An animatronic figure stands on three pairs of legs, and each pair meets the body's chassis at one of these parts, 90 a year. Measured from its centre, a 27 mm steel leg tube comes up from below at 52 mm on each side, leaning up to 50° from upright and bringing about 62 N and up to 60 N m, while two upright 6 mm steel plates stand on top with inner faces 66 mm apart, each on a foot 58 mm long with an 8 mm long tab pointing down at both ends. An M5 screw from below holds a removable panel at the centre, and at one of the three places a 9 mm cable rises past the front outer corner, its middle 71 mm out and 12 mm forward.

Everything here is a flat joint between welded steel pieces, so I cut it from 6 mm S235 by laser and paint it with the frame. It is 58 mm wide, like the feet of the upright plates, and 144 mm long, which takes both slanting tube ends on its underside.

Bending is highest across the centre hole, 60,000 / (53 x 6² / 6) = 189 MPa, under the 235 MPa yield. The thickness also gives the tapped M5 hole a full 6 mm of thread.

Four notches, 6.2 mm wide and 8.1 mm deep, take the tabs from the front and rear edges. They place the upright plates before welding, and the welded tabs fill them again.

Both front corners are cut back by 19 mm, so that the cable passes. Only one corner of the three plates needs this, but cutting all of them alike keeps one part for every place. All corners have a 10 mm radius.

CAD program (FreeCAD, mm):

```python
"""Hip plate."""

import FreeCAD as App
import Part
from FreeCAD import Vector

HIP_LENGTH, HIP_WIDTH, HIP_T, HIP_CORNER_R, HIP_CUT = 144, 58, 6, 10, 19  # the cable passes the cut-back front corner
PLATE_T = 6
TAB = 8
TAB_PLAY = 0.2
SIDE_IN = 33
SIDE_X = [s * (SIDE_IN + PLATE_T / 2) for s in (1, -1)]


def tab_slots(spots, width, height):
    w, h = width + TAB_PLAY, height + TAB_PLAY
    return [Part.makeBox(w, h, HIP_T, Vector(x - w / 2, y - h / 2, -HIP_T / 2)) for x, y in spots]


half = [(HIP_LENGTH / 2 - HIP_CUT, -HIP_WIDTH / 2), (HIP_LENGTH / 2, 0), (HIP_LENGTH / 2, HIP_WIDTH / 2)]
points = [Vector(x, y, -HIP_T / 2) for x, y in half + [(-x, y) for x, y in half[::-1]]]
outline = Part.Face(Part.makePolygon(points + points[:1]))
plate = outline.extrude(Vector(0, 0, HIP_T))

# the upright edges are the only ones centred at mid-thickness
corners = [e for e in plate.Edges if abs(e.CenterOfMass.z) < 1e-6]
plate = plate.makeFillet(HIP_CORNER_R, corners)

slots = tab_slots([(x, s * HIP_WIDTH / 2) for x in SIDE_X for s in (1, -1)], PLATE_T, 2 * TAB)
hole = Part.makeCylinder(5 / 2, HIP_T, Vector(0, 0, -HIP_T / 2))  # M5, for the belly panel
plate = plate.cut(slots + [hole])

result = plate
Part.show(result)
```
